- This lever lets a robot's turntable travel a little over one turn and then stops it. A dog on the turntable carries it from one buffer to the other.
- It swings on a fixed 24 mm pin, the datum, between walls 47 apart, with a 2 mm support ring on each side.
- Buffers: 40 mm across, centred 120 from the pin. With the lever leaning 33° to either side, the buffer's face lies parallel to the lever's centre line, 18 from it. Each buffer is a 4 mm polyurethane pad on a steel cup of 32 mm bore, which folds by up to 34 mm in an overrun and is then replaced.
- Dog: 44 wide, its lower edge 109 above the pin. The body above it starts at 175, and the heads of its two screws hang down to 159, one on each side of the 44; the floor is 41 below the pin.
- Load across the lever: 75 kN at the drive's peak, 140 kN in an overrun.
- Indoors, dusty, seldom moved; 400 a year.

The load is large but the shape is flat, so this is 40 mm S355 plate, plasma-cut, with only the bore reamed. With the two rings it fills 44 of the 47 mm.

The shank is 36 wide, so each flank meets its buffer squarely. At 33° the dog's lower edge touches the other flank about 118 from the pin, almost opposite the buffer at 120. Until the cup folds, the force therefore goes straight across the steel and hardly bends it: 140 kN on the cup's rim, 452 mm², is about 310 MPa, against the 345 at which this plate yields.

The tip reaches 154. Leaning, its rounded upper corner stands about 137 high, some 28 above the dog's edge, so the dog can't slip over while the cup is whole. Upright, the tip stays 21 below the dog's body but only 5 below its screws' heads, so it can't be made much longer.

An overrun that folds the cup by 34 mm tips the lever to about 48°. The dog then presses about 145 from the pin and the cup about 130, which bends the shank with 140 kN x 15 mm / 8,640 mm³ = 243 MPa. That holds, but the corner is now only 4 above the dog's edge, and the squeezed pad takes some of that. This is the weak spot: before the first robot runs, one lever must be pressed by its dog until the cup is fully folded, to show that the dog stays behind it.

Round the pin the lever widens to 60, which leaves 18 mm beside the bore. The bore is 24.3, loose enough to swing freely in dust.

CAD program (FreeCAD, mm):

```python
"""Stop pawl, lying flat: the pin's axis is Z, and the tip points to +Y, which is up in the robot."""

import math
import FreeCAD as App
import Part
from FreeCAD import Vector

PAWL_T = 40
PAWL_W = 36
PAWL_BORE = 24
PAWL_HALF = [(30, -30, 28), (30, 15, 40), (PAWL_W / 2, 85, 60), (PAWL_W / 2, 154, 6)]


def outline(points):
    """A face through rounded corners (u, v, radius)."""
    spots, stops, edges = [Vector(u, v, 0) for u, v, r in points], [], []
    for k, here in enumerate(spots):
        r = points[k][2]
        back = (spots[k - 1] - here).normalize()
        ahead = (spots[(k + 1) % len(spots)] - here).normalize()
        half = back.getAngle(ahead) / 2
        middle = (back + ahead).normalize()
        stops.append((
            here + back * (r / math.tan(half)),
            here + middle * (r / math.sin(half) - r),
            here + ahead * (r / math.tan(half)),
        ))
    for k, stop in enumerate(stops):
        edges.append(Part.LineSegment(stops[k - 1][-1], stop[0]).toShape())
        edges.append(Part.Arc(*stop).toShape())
    return Part.Face(Part.Wire(edges))


def pawl_blank():
    return outline(PAWL_HALF + [(-u, v, r) for u, v, r in PAWL_HALF[::-1]])


face = pawl_blank()
made = face.extrude(Vector(0, 0, PAWL_T))
pivot = Part.makeCylinder((PAWL_BORE + 0.3) / 2, PAWL_T + 2, Vector(0, 0, -1))

result = made.cut(pivot)
Part.show(result)
```
